Design the removable floor of a valve chamber in a suction pool cleaner. It keeps a loose rocking wedge in place and directs the incoming water so that the wedge leaves one seat for the other, several times a second.

Take the underside of the level deck plate as z = 0, x rearward from the foot's axis. The deck is 2.5 mm thick, with an opening from x = −37 to 35, 34.4 mm wide. A screw boss, 7.6 mm in diameter, hangs at x = 41.5 down to z = −10.7, for one 3.5 mm screw. A soft foot pad, held by four screws of its own, lies at z = −19. Its mouth is 60 mm across, and the roof round it, 2.5 mm thick, can carry load near x = −38, y = ±17.

The wedge pivots about a crosswise line at x = 56.6, z = 67.6. Its base is an arc of 50 mm radius, 33.5 mm wide, and points down and forward, 28° from straight down on one seat and 48° on the other. Up to 101 L/min passes, with pressure pulses both ways. Stones of 6 mm must get through. Owners take this part out to clear jams. 30,000 a year.

Two jobs set the shape: trap the wedge and aim the water. The part is a 2.5 mm ABS plate under the deck, 4 mm larger than the opening all round.

Its port is 28 × 22 mm, centred at x = 16, under the wedge's base. There the jet strikes the base and breaks away at the corner beside the open seat. Stones pass with room to spare.

Two rails stand up through the opening, 23 mm apart. Their hollow edges follow the base at a radius of 50.6 mm, so the wedge swings 0.6 mm clear and can't drop out of its apex. They are channels, open toward the side walls, which keeps the plastic thin and the jet together.

For quick removal there is one screw, through an ear that fits over the boss. But the foot pad covers it, and the plate can't pass the pad's 60 mm mouth, so the pad's four screws come out first: five in all. At the far end a lip locates the plate in the opening, and two legs 16.5 mm long stand on the pad, so a downward pulse can bend that end away only as far as the pad's soft roof gives. A two-plate mould parts through the plate.

The part in CadQuery (millimetres):

```python
"""Baffle: the valve chamber's removable floor. The flapper is the wedge. z = 0 is the foot's origin, 25 mm below the deck's underside."""

import math

import cadquery as cq

LEAN = 45
AXIS_HEIGHT = 36                    # from the foot's origin up to where the chamber's leaning centre line crosses the foot's axis
WALL = 2.5
THIN_WALL = 2
BORE_DRAFT = 0.6
PLAY = 0.2
LEAD_IN = 0.6
SOLE_TOP = 6
CLEARANCE_D = 3.9
BOSS_D = 7.6
DECK_Z = 27.5
DECK_UNDER = DECK_Z - WALL
THROAT = (-37, 35, 17.2)                            # from x, to x, half width
BAFFLE_MARGIN = 4
BAFFLE_PORT_X, BAFFLE_PORT = 16, (28, 22)           # off the foot's centre: its jet strikes the flapper's base, and breaks away at the corner beside the open seat
BAFFLE_SCREW_X, BAFFLE_BOSS_Z = 41.5, 14.3
BAFFLE_LEG, BAFFLE_LEG_Y = 6, 17
RAIL_X, RAIL_Y, RAIL_PLAY = (9, 34), (11.5, 17), 0.6                # the rails are channels, open toward the side walls, and hold the jet together
FLAPPER_Z = 80
FLAPPER_LENGTH = 50


def turned(*points):
    """A solid of revolution about z, from its (radius, z) corners."""
    return cq.Workplane("XZ").polyline(points).close().revolve(360, (0, 0, 0), (0, 1, 0))


front, rear, half = THROAT
under, ear_z = DECK_UNDER - WALL, BAFFLE_BOSS_Z - WALL
ear_r = BOSS_D / 2 + 0.25
lean = math.radians(LEAN)
pivot = (FLAPPER_Z * math.sin(lean), 0, AXIS_HEIGHT + FLAPPER_Z * math.cos(lean))

# its hollow edge follows the flapper's base and keeps the nose in its pocket
rail = (
    cq.Workplane("XY", origin=(0, 0, DECK_UNDER))
    .polyline([
        (RAIL_X[0], RAIL_Y[1]),
        (RAIL_X[0], RAIL_Y[0]),
        (RAIL_X[1], RAIL_Y[0]),
        (RAIL_X[1], RAIL_Y[1]),
        (RAIL_X[1] - WALL, RAIL_Y[1]),
        (RAIL_X[1] - WALL, RAIL_Y[0] + WALL),
        (RAIL_X[0] + WALL, RAIL_Y[0] + WALL),
        (RAIL_X[0] + WALL, RAIL_Y[1]),
    ])
    .close()
    .extrude(46, taper=BORE_DRAFT)
    .cut(cq.Workplane("XZ", origin=pivot).circle(FLAPPER_LENGTH + RAIL_PLAY).extrude(2 * half, both=True))
)

plate = (
    cq.Workplane("XY", origin=((front + rear) / 2, 0, under))
    .rect(rear - front + 2 * BAFFLE_MARGIN, 2 * (half + BAFFLE_MARGIN))
    .extrude(WALL)
    .edges("|Z").fillet(BAFFLE_MARGIN)
)
tongue = (
    cq.Workplane("XY", origin=(BAFFLE_SCREW_X - ear_r - THIN_WALL, 0, under))
    .slot2D(2 * (ear_r + THIN_WALL) + 2 * (ear_r + THIN_WALL + 1), 2 * (ear_r + THIN_WALL + 1))
    .extrude(WALL)
)
port = (
    cq.Workplane("XY", origin=(BAFFLE_PORT_X, 0, under - 1))
    .rect(*BAFFLE_PORT)
    .extrude(WALL + 2)
    .edges("|Z").fillet(6)
)
# a lip that locates it in the throat
lip = (
    cq.Workplane("XY", origin=(front + PLAY + THIN_WALL / 2, 0, DECK_UNDER))
    .rect(THIN_WALL, 2 * (half - PLAY))
    .extrude(THIN_WALL, taper=10)
)
# two legs stand on the foot pad beside its bosses, and hold the front up against the water hammer
leg = (
    cq.Workplane("XY", origin=(front - 1, BAFFLE_LEG_Y, under))
    .rect(WALL - PLAY, BAFFLE_LEG)
    .extrude(SOLE_TOP - under, taper=BORE_DRAFT)
)
# the ear goes over the screw's boss
ear = turned((0, ear_z), (ear_r + THIN_WALL - 0.2, ear_z), (ear_r + THIN_WALL, under + 1), (0, under + 1))
ear_hollow = turned(
    (0, ear_z), (CLEARANCE_D / 2, ear_z), (CLEARANCE_D / 2, BAFFLE_BOSS_Z), (ear_r - 0.1, BAFFLE_BOSS_Z),
    (ear_r + 0.1, DECK_UNDER - LEAD_IN), (ear_r + LEAD_IN, DECK_UNDER), (0, DECK_UNDER),
)

result = (
    plate.union(tongue)
    .cut(port)
    .union(lip)
    .union(leg)
    .union(leg.mirror("XZ"))
    .union(rail)
    .union(rail.mirror("XZ"))
    .union(ear.translate((BAFFLE_SCREW_X, 0, 0)))
    .cut(ear_hollow.translate((BAFFLE_SCREW_X, 0, 0)))
)
```
